- Places 16 magnets on a motor's rotor while they are bonded, and stays in there.
- Rotor sleeve: 38 mm outside, with a shoulder in front of the magnets. A slot in that shoulder, 2.04 mm wide and 4 mm long, is the angle reference.
- Magnets: two rows of eight, each magnet 20 mm long and 39 degrees wide, 3 mm thick in the middle and 1 mm at its edges.
- The slot lies in line with a gap of the front row. The rear row is turned 7.5 degrees from the front one, counter-clockwise seen from the rear.
- Rows may stand up to 1.5 mm apart.
- A band of 44 mm bore is wound over the magnets afterwards; nothing may touch it from below.
- About 100 C, 2,200 rpm. Annual need: 600.

Setting 16 magnets by hand would make their pitch depend on the fitter, so one moulding holds all the angles. It is PA6-GF30: non-magnetic and stiff in thin fingers.

A ring 1 mm thick lies between the rows. From it eight fingers point each way, the rear set turned by 7.5 degrees. Magnets of 39 degrees on a 45 degree pitch leave 1.99 mm at their feet; the fingers are 1.9 mm wide at the root. Most are 10 mm long, half a magnet, which is enough to set the pitch and lets them leave the mould with 0.5 degree of draft.

One front finger is 23 mm long: it passes its row and enters the slot by 3 mm. Draft thins it to about 1.5 mm there, so the cage can turn by some 0.7 degree either way before it is bonded. I accept that for a plain mould. The band sets the cage's height. It is tape, wound tight: it runs straight from one magnet's crown to the next, and over the middle of a gap it lies only 20.98 mm from the axis. A ring 43.6 mm across, 0.2 mm a side below a true round of 44 mm, would stand up to 0.8 mm too high there, and fingers 2.4 mm high 0.5 mm. So the ring is 41.6 mm across and ends at 20.8 mm, just under 0.2 mm below the tape. The fingers are 1.7 mm high and end at 20.75 mm, so that their corners too stay within the ring's rim.

The model, in build123d:

```python
"""Magnet cage. A ring between the two rows, whose fingers set the magnets' pitch and skew; the long one reaches the sleeve's slot.

Z = 0 is the ring's front face, 20 mm behind the sleeve's shoulder; Z points to the rear, and the slot lies toward +X.
"""

from build123d import *

POLES, SKEW = 8, 7.5
SLEEVE_D = 38
MAGNET_L = 20
CAGE_D, CAGE_T, CAGE_PLAY = 41.6, 1, 0.1  # clear of the band, which lies 20.98 from the axis over a gap
FINGER_SIZE, FINGER_L, FINGER_IN_SLOT, FINGER_DRAFT = (1.7, 1.9), 10, 3, 0.5  # height and width; the corners stay within the ring's rim
BASE = (Align.CENTER, Align.CENTER, Align.MIN)


def plain_ring(outer_d, bore, length):
    with BuildPart() as ring:
        Cylinder(outer_d / 2, length, align=BASE)
        Hole(bore / 2)
    return ring.part


bore = SLEEVE_D + CAGE_PLAY
out = (bore + FINGER_SIZE[0]) / 2
with BuildPart() as cage:
    add(plain_ring(CAGE_D, bore, CAGE_T))
    with BuildSketch(Plane.XY.offset(CAGE_T)):
        with PolarLocations(out, POLES, SKEW):
            Rectangle(*FINGER_SIZE)
    extrude(amount=FINGER_L, taper=FINGER_DRAFT)
    for k in range(POLES):
        with BuildSketch():
            with PolarLocations(out, 1, k * 360 / POLES):
                Rectangle(*FINGER_SIZE)
        extrude(amount=-(FINGER_L if k else MAGNET_L + FINGER_IN_SLOT), taper=FINGER_DRAFT)

result = cage.part
```
